Design the base of a desktop animatronic eye kit: it stands on the table and carries everything else. We need 300 a year, for indoor use. Positions are in mm from the table, x to the right and y to the rear.

- Frame: underside at z = 33, M3 screws at (±64.6, 2) and (±55, 75).
- Battery holder: 77 × 41 × 20, centred on (0, 43). It is pushed out to the left by hand and must not creep out by itself.
- Strap over the holder: underside at z = 24.5, 2 mm screws at (±5, 19.7) and (±5, 66.3). Its two tongues lift it with up to 4 N each.
- Circuit board: M3 screws at (135.3, 81.3), (134.1, 33), (83.3, 76.2) and (83.3, 48.2); pins stick out 1.4 below.
- Joystick board: M2.5 screws at (98.7 ± 13, 12.3 ± 10).
- Potentiometer: 16.5 diameter at (139.5, 11), its underside at z = 2.
- Slide switch: 12.7 wide, front face centred on (45.8, -1).
- Battery socket: 17 × 7.2, its mouth at (-28, 81.5), facing left.

Eight things must be held at several heights on one piece. At 300 a year, filament printing in PLA gives posts, pads and kerbs in one go, without tools or loose spacers. It prints flat with the posts up.

The plate is 218.5 × 90 × 3 mm. Four hexagonal posts, 6.4 mm across flats and 30 mm high, bring the frame to z = 33. Their 2.5 mm holes let M3 screws form their own thread.

A kerb locates the battery holder with 0.3 mm of play. At the left end it drops to a 1.2 mm lip, sloped 45° inside so that a push lifts the holder over it, with a 30° ramp outside for the way back. The kerb's mouth flares to guide the holder in. Two posts beside it carry the strap.

The circuit board's pads are 5 mm high, which leaves 3.6 mm under its pins. The potentiometer sits in a 16.9 mm bore that goes 1 mm into the plate. The cone of the bore's lead-in runs on through the plate, 6.3 mm wide at the bore's floor and 2.3 mm at the underside; the potentiometer covers this hole, and its glue belongs round the rim, where it can't run out below. Pairs of lugs locate switch and socket for gluing.

The part in CadQuery (millimetres):

```python
"""Base."""

import math
import cadquery as cq

PLAY = 0.3  # round the battery holder, and over it as it climbs the lip
FIT = 0.2  # round what is seated in the print
LEAD_IN = 0.3  # at the mouths of pockets and pilot holes
M3_GRIP = 2.5
M25_GRIP = 2.1
ST2_GRIP = 1.6
BASE_X, BASE_Y, BASE_T, BASE_CORNER = (-68.5, 150), (-2, 88), 3, 2
POST_H, POST_AF, POST_FOOT, POST_FOOT_H = 30, 6.4, (7.6, 8), 3
POSTS = [(side * x, y) for x, y in ((64.6, 2), (55, 75)) for side in (-1, 1)]
HOLDER_L, HOLDER_W, HOLDER_H, HOLDER_Y = 77, 41, 20, 43  # holder for two 18650 cells
KERB_H, KERB_T, KERB_FOOT, KERB_TOP = 5, 3, 6, 2
LIP_H = 1.2
RAMP, MOUTH = 30, (7, 2)  # degrees of the ramps that the holder slides on; length and flare of the kerb's mouth
STRAP_W = 20
STRAP_POST = 5
STRAP_Z = BASE_T + HOLDER_H + LIP_H + PLAY
STRAP_SCREWS = [(x, side * (HOLDER_W / 2 + PLAY + STRAP_POST / 2)) for x in (-5, 5) for side in (-1, 1)]
PACK_AT = (-28, 81.5)
PACK_SOCKET = (17, 7.2, 4.4)
PACK_LUG = (10, 2, 3.5)
SWITCH_X, SWITCH_Y, SWITCH_L, SWITCH_W, SWITCH_H = 45.8, -1, 12.7, 6.6, 6.4
SWITCH_LUG = 2
STICK_X = 98.7
STICK_Y = 12.3
STICK_Z = 5.8
STICK_SCREWS = [(x, y) for x in (-13, 13) for y in (-10, 10)]
POT_X = 139.5
POT_Y = 11
POT_Z = 10.5
POT_D = 16.5
POT_DEPTH = 8.5
SEAT_X, SEAT_Y, SEAT_Z = 125.5, 23, 7.6
PCB_X = 149.3
PCB_Y = 83.8
PCB_Z = 8
PCB_HOLES = [(-14, -2.5), (-15.2, -50.8), (-66, -7.6), (-66, -35.6)]
FRAME_Z = BASE_T + POST_H
LOW = (True, True, False)


def pilot(part, points, z, d, depth):
    """The part with holes with a lead-in, down from height z. The lead-in's cone runs down to its point, past the floor of a hole shallower than its radius."""
    top = cq.Workplane("XY", origin=(0, 0, z))
    return part.copyWorkplane(top).pushPoints(points).cskHole(d, d + 2 * LEAD_IN, 90, depth)


def ramp(rise):
    """Length of a ramp that the battery holder slides on."""
    return rise / math.tan(math.radians(RAMP))


def both_sides(half):
    """An outline from its half on +x."""
    return [*half, *[(-x, y) for x, y in reversed(half)]]


def both_ways(half):
    """An outline from its half on +y."""
    return [*[(x, -y) for x, y in half], *reversed(half)]


def plate(height):
    """The outline of the base, extruded from z = 0."""
    return (
        cq.Workplane("XY", origin=(sum(BASE_X) / 2, sum(BASE_Y) / 2, 0))
        .rect(BASE_X[1] - BASE_X[0], BASE_Y[1] - BASE_Y[0])
        .extrude(height)
        .edges("|Z")
        .fillet(BASE_CORNER)
    )


floor = cq.Workplane("XY", origin=(0, 0, BASE_T))
base = plate(BASE_T)

# posts
feet = floor.pushPoints(POSTS).rect(*POST_FOOT).extrude(POST_FOOT_H, combine=False)
base = base.union(plate(BASE_T + POST_FOOT_H).intersect(feet))
base = base.union(floor.pushPoints(POSTS).polygon(6, POST_AF / math.cos(math.pi / 6)).extrude(POST_H, combine=False))

# kerb round the battery holder, only a lip at the left end, and the posts of its strap
room = HOLDER_L + 2 * PLAY, HOLDER_W + 2 * PLAY
end, half, toe = -room[0] / 2, room[1] / 2, -room[0] / 2 - KERB_FOOT
kerb = (
    cq.Workplane("XZ", origin=(0, HOLDER_Y, BASE_T))
    .polyline(both_sides([(-toe, 0), (KERB_TOP - end, KERB_H), (STRAP_W / 2 + KERB_H - 1, KERB_H), (STRAP_W / 2, 2 * KERB_H - 1)]))
    .close()
    .extrude(half + KERB_T, both=True)
)
strap_posts = cq.Workplane("XY", origin=(0, HOLDER_Y, BASE_T)).box(
    STRAP_W, 2 * (half + STRAP_POST), STRAP_Z - BASE_T, centered=LOW
)
holder = cq.Workplane("XY", origin=(0, HOLDER_Y, BASE_T)).box(*room, POST_H, centered=LOW)
base = base.union(kerb).union(strap_posts).cut(holder)

# the way in: a flared mouth, a lip with a ramp outside and 45 degrees inside, and a lead-in on each post
mouth = (
    cq.Workplane("XY", origin=(0, HOLDER_Y, BASE_T + LIP_H))
    .polyline(both_ways([(toe, half + MOUTH[1]), (toe + KERB_TOP, half + MOUTH[1]), (toe + KERB_TOP + MOUTH[0], half)]))
    .close()
    .extrude(KERB_H)
)
base = base.cut(mouth)
for outline in (
    [(end, 0), (end, LIP_H), (end - LIP_H, LIP_H)],
    [(toe, 0), (toe + ramp(LIP_H), LIP_H), (toe, LIP_H)],
):
    base = base.cut(
        cq.Workplane("XZ", origin=(0, HOLDER_Y, BASE_T))
        .polyline(outline)
        .close()
        .extrude(half + MOUTH[1], both=True)
    )
lead_in = (
    cq.Workplane("XY", origin=(-STRAP_W / 2, HOLDER_Y, BASE_T + KERB_H))
    .polyline(both_ways([(-KERB_H, half + 1), (0, half + 1), (2.5, half)]))
    .close()
    .extrude(POST_H)
)
base = base.cut(lead_in)

# lugs of the battery lead's socket
pack_lugs = (
    cq.Workplane("XY", origin=(PACK_AT[0] + PACK_SOCKET[0] / 2, PACK_AT[1], BASE_T))
    .pushPoints([(0, side * ((PACK_SOCKET[1] + PACK_LUG[1]) / 2 + FIT)) for side in (-1, 1)])
    .box(*PACK_LUG, centered=LOW)
)
base = base.union(pack_lugs)

# lugs of the switch
gap = SWITCH_L / 2 + FIT
switch_at = (SWITCH_X, SWITCH_Y + 0.5, BASE_T)
switch_lugs = (
    cq.Workplane("XZ", origin=switch_at)
    .polyline(both_sides([(gap + 2 * SWITCH_LUG, 0), (gap + SWITCH_LUG, SWITCH_LUG), (gap + SWITCH_LUG, SWITCH_W), (gap + 1, SWITCH_W + 1)]))
    .close()
    .extrude(-SWITCH_H)
    .cut(cq.Workplane("XZ", origin=switch_at).rect(2 * gap, 4 * SWITCH_W).extrude(-SWITCH_H))
)
base = base.union(switch_lugs)

# pads of the joystick and of the board, seat of the potentiometer
stick = [(STICK_X + x, STICK_Y + y) for x, y in STICK_SCREWS]
board = [(PCB_X + x, PCB_Y + y) for x, y in PCB_HOLES]
stick_pads = (
    cq.Workplane("XY", origin=(0, 0, BASE_T))
    .pushPoints(stick)
    .rect(7, 7)
    .extrude(STICK_Z - BASE_T)
    .edges("|Z")
    .fillet(1)
)
board_pads = (
    cq.Workplane("XY", origin=(0, 0, BASE_T))
    .pushPoints(board)
    .rect(7, 7)
    .extrude(PCB_Z - BASE_T)
    .edges("|Z")
    .fillet(2)
)
seat = (
    cq.Workplane("XY", origin=((SEAT_X + BASE_X[1]) / 2, (BASE_Y[0] + SEAT_Y) / 2, BASE_T))
    .rect(BASE_X[1] - SEAT_X, SEAT_Y - BASE_Y[0])
    .extrude(SEAT_Z - BASE_T)
    .edges("|Z")
    .fillet(BASE_CORNER)
)
base = base.union(stick_pads).union(board_pads).union(seat)

base = pilot(base, [(POT_X, POT_Y)], SEAT_Z, POT_D + 2 * FIT, SEAT_Z - POT_Z + POT_DEPTH)
base = pilot(base, POSTS, FRAME_Z, M3_GRIP, 9)
base = pilot(base, [(x, HOLDER_Y + y) for x, y in STRAP_SCREWS], STRAP_Z, ST2_GRIP, 8)
base = pilot(base, stick, STICK_Z, M25_GRIP, STICK_Z)
base = pilot(base, board, PCB_Z, M3_GRIP, PCB_Z)

result = base
```
